This removable panel gives a small flying wing its left-hand lift: 22 N in a 5 g pull-out, centred 160 mm from its root. Coordinates are mm from the nose tip (x left, y aft, z up). It meets the body at x=110, kinking out from y=236 to (145, 211), and ends at x=472 in a face leaning 7° inward, with two winglet tabs, 18 x 4.4, at y=494, z=15 and y=556, z=1. A 10 mm sleeve runs from the root to x=250 at y=464, z=4; a 3 mm rod from (150, 264) to (453, 460) at z=1. A root tongue, 54 x 28 x 3, centres on (111, 344), its top at z=-3. The servo, 23 x 12 x 26, has its shaft at (258, 505), z=1, pointing left; its lead plugs into the body's root face at y=495, z=2. A control flap hinges on the upper skin at y=575. A 26 x 20 x 7 receiver sits on top at (265, 480); its lead crosses the root on top at y=450. A flush 3.5 mm panel may close the underside. It must be light. Make 6,000 a year.

Weight decides the build. The panel holds about 1.9 l; solid, in pressed foam of 150 g/l, that is 285 g. Two 3.5 mm skins come to about 90 g. So the panel is a shell, hollowed from below, with a rebate for the closing panel and five ribs 57 mm apart that keep the upper skin from buckling.

Sleeve and rod lie in round-topped grooves that open downward, so they are dropped in and glued, and the mould needs no side cores. Foam is left standing round sleeve, tongue and servo, where the loads enter. The tip has one tab pocket open above and one open below, so the winglet can move neither up nor down.

The rear face stops 0.8 mm ahead of the hinge line, and the skin is sunk 0.2 mm there for the hinge film. A 2.6 mm slit in the top takes the receiver's lead. Seams have 1 degree of draft, pockets 2.

The model, in build123d:

```python
"""Left wing."""

import math
from bisect import bisect
from functools import cache
from build123d import *

HALF_SPAN = 475
HINGE_Y, HINGE_Z = 575, 10  # the elevons' hinge line runs straight across, in the upper skin
HINGE_UNDER = 1  # underside below z = 0 at the hinge
WING_WALL = 3.5
RIB = 5
DRAFT, POCKET_DRAFT = 1, 2  # degrees, on seams and in pockets
GAP, PLY_GAP = 0.15, 0.4  # between mouldings and round what sits in a pocket; round cut plywood
LEADING_EDGE = [(0, 0), (20, 6), (30, 15), (37, 28), (44, 52), (53, 97), (59, 124), (67, 148), (77, 168), (93, 187),
                (112, 205), (134, 224), (184, 268), (258, 322), (340, 375), (480, 459)]  # x, y
FULLNESS = [(0, 106, 36), (45, 106, 36), (75, 92, 32), (110, 76, 27), (184, 60, 21), (258, 50, 17), (340, 41, 13),
            (480, 30, 8)]  # x, and how full the aerofoil is above and below
AEROFOIL = (1, 1.86, 0.36)  # weights of nose, crest and reflex
HUMP = [(0, 0, 30, 2), (104, 0, 30, 2), (118, 4, 44, 2.2), (140, 17, 58, 2.7), (170, 29, 66, 3.1), (200, 40, 69, 3),
        (235, 47, 71, 2.7), (280, 46, 72, 2.5), (350, 39, 77, 2.4), (440, 24, 94, 2.4), (500, 23, 96, 2.1),
        (560, 26, 84, 2), (620, 31, 72, 2.3)]  # y, height over the aerofoil, half-width, squareness
POD = [(0, 0, 1, 3), (6, 7, 20, 3), (15, 16, 30, 3), (29, 27, 37, 3), (46, 31, 42, 3), (62, 37, 46, 3), (98, 47, 51, 3),
       (150, 53, 60, 3), (220, 54, 66, 3), (320, 49, 68, 3), (420, 41, 64, 3), (520, 33, 56, 3), (620, 28, 46, 3)]  # the same, below
HUMP_BLEND = 1.6
POD_BLEND = 1.3
ROOT_X = 110
SEAM = [(145, 211), (ROOT_X, 236)]  # the wing joint kinks outward to the leading edge
ROOT_PLY = 3
TAPE = (20, 30, 1)
WING_STATIONS = [104, 124, 146, 172, 200, 232, 266, 300, 336, 372, 408, 444, 480]
TIP_UNDER = -6
WINGLET_T, WINGLET_LEAN = 3, 7
WINGLET = [(452, 0), (540, 51), (647, 77)]  # y, z: toe, a point of the curved edge, peak
WINGLET_TABS, TAB_L, TAB_T, TAB_REACH = [(494, 15), (556, 1)], 18, 4.4, 6  # y, z
HINGE_GAP = 1.6
ELEVON = [(112, 586), (143, 636), (456, 628), (466, 606)]
HINGE_TAPE = (350, 25, 0.05)
TAPE_SINK = 0.2
TAPE_SLOPE = 3
JOINER_Y = 464
JOINER_D = 8
JOINER_L = 500
SLEEVE_D = 10
SPAR, SPAR_D, SPAR_Z = [(150, 264), (453, 460)], 3, 1
ROOT_SCREW = (95, 344)
WING_TONGUE = (54, 28)
TONGUE_X = 111
COVER = [(114, 248), (460, 472), (460, 567), (114, 567)]  # the panel that closes the wing from below
COVER_LEDGE, WING_RIBS = 3.5, range(175, 410, 57)
SLIT, SLIT_W, SLIT_FLOOR = [(ROOT_X - 4, 449), (232, 484)], 2.6, 14.5
SATELLITE_AT, SATELLITE, SATELLITE_FLOOR = (265, 480), (26, 20, 7), 14.5  # a satellite receiver
VTX_AT, VTX, VTX_FLOOR = (-240, 433), (25, 46, 12), 18
ANTENNA_AT = (-230, 372, 22)
ELBOW_L = 16
SMA_DISH_R, SMA_DISH_FLOOR, SMA_RUN = 70, 16, 8  # right wing only: a shallow dish lets fingers or a spanner reach the antenna's nut, and the antenna has room to back off
ANTENNA = [(5, -4), (5, 48), (3, 122), (2, 125)]  # radius, height
SERVO_AT = (258, 505, 1)  # where the shaft leaves the case
SERVO_L, SERVO_T, SERVO_H, SERVO_TOWER, SERVO_LUGS, SERVO_OFFSET = 23, 12, 22, 4, 32, 5.5
LEAD_Y, LEAD_W, LEAD_H = 495, 11.4, 4.2  # the servo lead's channel, in line with the JR socket in the body
TIP_X = HALF_SPAN - WINGLET_T
TAPE_Z = HINGE_Z - TAPE_SINK
JOINER_Z = JOINER_D / 2
SLEEVE_END = JOINER_L / 2 + GAP
TAPE_X = (ELEVON[0][0] + ELEVON[-1][0]) / 2


def tan(degrees):
    return math.tan(math.radians(degrees))


def fair(rows, u, column=1):
    """A column's value at u, on a fair curve through the rows that never overshoots them."""
    us, vs = [r[0] for r in rows], [r[column] for r in rows]
    steps = [b - a for a, b in zip(us, us[1:])]
    rates = [(b - a) / h for a, b, h in zip(vs, vs[1:], steps)]
    inner = [3 * (g + h) / ((2 * h + g) / p + (h + 2 * g) / q) if p * q > 0 else 0 for p, q, g, h in zip(rates, rates[1:], steps, steps[1:])]
    slopes = [rates[0], *inner, rates[-1]]
    i = min(max(bisect(us, u) - 1, 0), len(us) - 2)
    h, t = steps[i], (u - us[i]) / steps[i]
    return (1 - t) ** 2 * ((1 + 2 * t) * vs[i] + t * h * slopes[i]) + t * t * ((3 - 2 * t) * vs[i + 1] + (t - 1) * h * slopes[i + 1])


def edge_y(x):
    """The leading edge, which rounds into the nose."""
    return fair([(a, math.sqrt(b)) for a, b in LEADING_EDGE], abs(x)) ** 2


def skin_height(x, y, side):
    """Distance of the upper (side 1) or lower (-1) skin from the plane z = 0: the reflexed aerofoil, with the body's hump or pod on it."""
    column, at_hinge, swell, blend = (1, HINGE_Z, HUMP, HUMP_BLEND) if side > 0 else (2, HINGE_UNDER, POD, POD_BLEND)
    t, full = max(y - edge_y(x), 0) / (HINGE_Y - edge_y(x)), fair(FULLNESS, abs(x), column)
    nose, crest, reflex = AEROFOIL
    if t <= 1:
        wing = math.sqrt(t) * (at_hinge + full * (1 - t) * (nose * (1 - t) ** 2 + crest * t * (1 - t) + reflex * t * t))
    else:
        wing = at_hinge + (t - 1) * (at_hinge / 2 - reflex * full) * (side > 0)
    across = min(abs(x) / fair(swell, y, 2), 1)
    return wing + fair(swell, y) * (1 - across ** fair(swell, y, 3)) ** blend


@cache
def wing_skin():
    sections = []
    for x in WING_STATIONS:
        front, points = edge_y(x), []
        for k in range(16, -17, -1):
            y, side = front + (HINGE_Y + 6 - front) * (k / 16) ** 2, 1 if k > 0 else -1
            points.append(Vector(y, side * skin_height(x, y, side)))
        with BuildSketch(Plane.YZ.offset(x)) as section:
            with BuildLine():
                add(Edge.make_spline(points, parameters=list(range(len(points)))))
                Line(points[-1], points[0])
            make_face()
        sections.append(section.sketch)
    with BuildPart() as skin:
        loft(sections)
    return skin.part


def oblong(x, y, width, length, play=0):
    a, b = width / 2 + play, length / 2 + play
    return [(x + a, y - b), (x + a, y + b), (x - a, y + b), (x - a, y - b)]


def strip(start, end, width):
    a, b = Vector(start), Vector(end)
    side = (b - a).normalized().cross(Vector(0, 0, width / 2))
    return [(p.X, p.Y) for p in (a + side, b + side, b - side, a - side)]


def grown(corners, by):
    """An anticlockwise outline, moved outward."""
    points = [Vector(p) for p in corners]
    normals = [(b - a).normalized().cross(Vector(0, 0, 1)) for a, b in zip(points, points[1:] + points[:1])]
    moved = [p + (m + n) * (by / (1 + m.dot(n))) for p, m, n in zip(points, normals[-1:] + normals, normals)]
    return [(p.X, p.Y) for p in moved]


def drafted(corners, floor, mouth, radius=0, draft=POCKET_DRAFT, true_at=None, rounded=None):
    """A prism that widens from its floor to its mouth, and has the outline at its floor or at the height true_at."""
    level = floor if true_at is None else true_at
    with BuildPart() as prism:
        for z in (floor, mouth):
            by = (z - level) * math.copysign(tan(draft), mouth - floor)
            with BuildSketch(Plane.XY.offset(z)) as outline:
                Polygon(*grown(corners, by), align=None)
                if radius:
                    fillet([v for v in outline.vertices() if rounded is None or rounded(v)], radius + by)
        loft(ruled=True)
    return prism.part


def ball(at, radius):
    with BuildPart() as sphere:
        with Locations(at):
            Sphere(radius, rotation=(90, 0, 0))
    return sphere.part


def tube_groove(start, end, z, diameter):
    """A round-topped groove, open below, for a glued tube or rod."""
    a, b, r, depth = Vector(*start, z), Vector(*end, z), diameter / 2 + 0.05, 24
    way, lean = (b - a).normalized(), math.radians(POCKET_DRAFT)
    x, y = r * math.cos(lean), r * math.sin(lean)
    mouth = x + (depth + y) * tan(POCKET_DRAFT)
    with BuildPart() as groove:
        with BuildSketch(Plane(a - way * 3, x_dir=Vector(0, 0, 1).cross(way), z_dir=way)):
            with BuildLine():
                ThreePointArc((x, y), (0, r), (-x, y))
                Polyline((-x, y), (-mouth, -depth), (mouth, -depth), (x, y))
            make_face()
        extrude(amount=(b - a).length + 6)
        add(drafted(strip(start, end, 3 * diameter), z + r + 1, z - depth - 1), mode=Mode.INTERSECT)
    return groove.part


def room(inside, cell, *bosses):
    """A core: the part of a shell's inside that lies in a drafted cell, less the bosses that stand in it."""
    with BuildPart() as core:
        add(inside)
        add(cell, mode=Mode.INTERSECT)
        for boss in bosses:
            add(boss, mode=Mode.SUBTRACT)
    return core.part


def handed(tools, hand):
    return [tool if hand > 0 else tool.mirror(Plane.YZ) for tool in tools]


def tip_x(z):
    return TIP_X - (z - TIP_UNDER) * tan(WINGLET_LEAN)


@cache
def wing_form(hand):
    (servo_x, servo_y, servo_z), reach = SERVO_AT, ROOT_X - 4
    aft = HINGE_Y + 20
    joint = [(SEAM[0][0], 150), *SEAM, (ROOT_X, aft), (90, aft), (90, 150)]
    with BuildPart() as tip:
        with BuildSketch(Plane.XZ.offset(-aft)):
            Polygon((tip_x(-20), -20), (HALF_SPAN + 15, -20), (HALF_SPAN + 15, 45), (tip_x(45), 45), align=None)
        extrude(amount=aft - WINGLET[0][0] + 20)
    hinge_face = strip((ROOT_X - 15, HINGE_Y + 7), (HALF_SPAN + 10, HINGE_Y + 7), 14 + HINGE_GAP)
    (top_y, top_z), (low_y, low_z) = WINGLET_TABS
    tab_drop = WINGLET_T * tan(WINGLET_LEAN)
    from_above = [
        drafted(grown(joint, GAP), -20, 45, draft=DRAFT, true_at=0), tip.part,
        drafted(hinge_face, -18, 45, draft=DRAFT, true_at=HINGE_Z),
        Pos(TAPE_X, HINGE_Y - HINGE_GAP / 2, TAPE_Z) * Rot(-TAPE_SLOPE, 0, 0) * drafted(oblong(0, 0, HINGE_TAPE[0], HINGE_TAPE[1] - HINGE_GAP, GAP), 0, 5, draft=30),
        drafted(oblong(tip_x(top_z), top_y, 2 * TAB_REACH, TAB_L, GAP), top_z - tab_drop - TAB_T / 2 - 0.1, 45),
        drafted(strip(*SLIT, SLIT_W), SLIT_FLOOR, 45)]
    case_y, side = servo_y - SERVO_OFFSET, servo_z + SERVO_T / 2
    from_below = [
        tube_groove((reach, JOINER_Y), (SLEEVE_END, JOINER_Y), JOINER_Z, SLEEVE_D),
        tube_groove(*SPAR, SPAR_Z, SPAR_D),
        drafted(oblong(TONGUE_X, ROOT_SCREW[1], *WING_TONGUE, PLY_GAP), -ROOT_PLY, -30),
        drafted(oblong(servo_x - (SERVO_H + SERVO_TOWER) / 2, case_y, SERVO_H + SERVO_TOWER, SERVO_L, GAP), side, -30),
        drafted(oblong(servo_x - SERVO_TOWER - 5, case_y, 3, SERVO_LUGS, 0.3), side + 0.3, -30),
        drafted(oblong(servo_x + 3, servo_y, 9, 20), side - 1, -30),
        drafted(strip((reach, LEAD_Y), (servo_x - SERVO_H, LEAD_Y), LEAD_W), LEAD_H, -30),
        drafted(oblong(tip_x(low_z), low_y, 2 * TAB_REACH, TAB_L, GAP), low_z - tab_drop + TAB_T / 2 + 0.1, -30)]
    slit_end, dishes = SLIT[1], []
    if hand > 0:
        seats = [(oblong(*SATELLITE_AT, *SATELLITE[:2], GAP), SATELLITE_FLOOR - 0.2),
                 (strip((slit_end[0] - 2, slit_end[1]), (SATELLITE_AT[0], slit_end[1]), SLIT_W + 0.6), SLIT_FLOOR + 0.2)]
    else:
        (x, y), (mast_x, mast_y), floor = (-VTX_AT[0], VTX_AT[1]), (-ANTENNA_AT[0], ANTENNA_AT[1]), VTX_FLOOR
        seats = [(oblong(x, y, *VTX[:2], GAP), floor - TAPE[2]),
                 (strip((mast_x, mast_y - ANTENNA[0][0] - SMA_RUN), (mast_x, y), 2 * ANTENNA[0][0] + 1), floor - 0.7)]
        dishes = [(mast_x, mast_y + ELBOW_L + 1, SMA_DISH_FLOOR + SMA_DISH_R)]
    from_above += [*(drafted(outline, z, 45) for outline, z in seats), *(ball(centre, SMA_DISH_R) for centre in dishes)]
    bosses = [
        *(ball(centre, SMA_DISH_R + WING_WALL) for centre in dishes),
        *(drafted(grown(outline, WING_WALL), z - WING_WALL, 45) for outline, z in [*seats, (strip(*SLIT, SLIT_W), SLIT_FLOOR)]),
        drafted(strip((reach, JOINER_Y), (SLEEVE_END + RIB, JOINER_Y), SLEEVE_D + 2 * WING_WALL), 1, 45, draft=DRAFT),
        drafted(oblong(TONGUE_X, ROOT_SCREW[1], *WING_TONGUE, WING_WALL + 0.5), -20, 45, draft=DRAFT),
        drafted(grown(servo_window(), WING_WALL), -20, 45, draft=DRAFT),
        *(drafted(oblong(x, 400, WING_WALL, 400), -20, 45, draft=DRAFT) for x in WING_RIBS)]
    with BuildPart() as rebate:
        add(drafted(grown(COVER, GAP), WING_WALL + 2, -30, 5, DRAFT, 0))
        add(wing_skin().translate((0, 0, WING_WALL + 0.05)), mode=Mode.SUBTRACT)
    from_below += [rebate.part, room(wing_skin().translate((0, 0, -WING_WALL)), drafted(grown(COVER, -COVER_LEDGE), 44, -19, 3, DRAFT, 0), *bosses)]
    return handed([wing_skin()], hand)[0], handed(from_above, hand), handed(from_below, hand)


def servo_window():
    return oblong(SERVO_AT[0] - 9, SERVO_AT[1] - SERVO_OFFSET, SERVO_H + SERVO_TOWER + 10, SERVO_LUGS + 2)


form = wing_form(1)

outer, from_above, from_below = form
with BuildPart() as piece:
    add(outer)
    for tool in (*from_above, *from_below):
        add(tool, mode=Mode.SUBTRACT)

result = piece.part
```
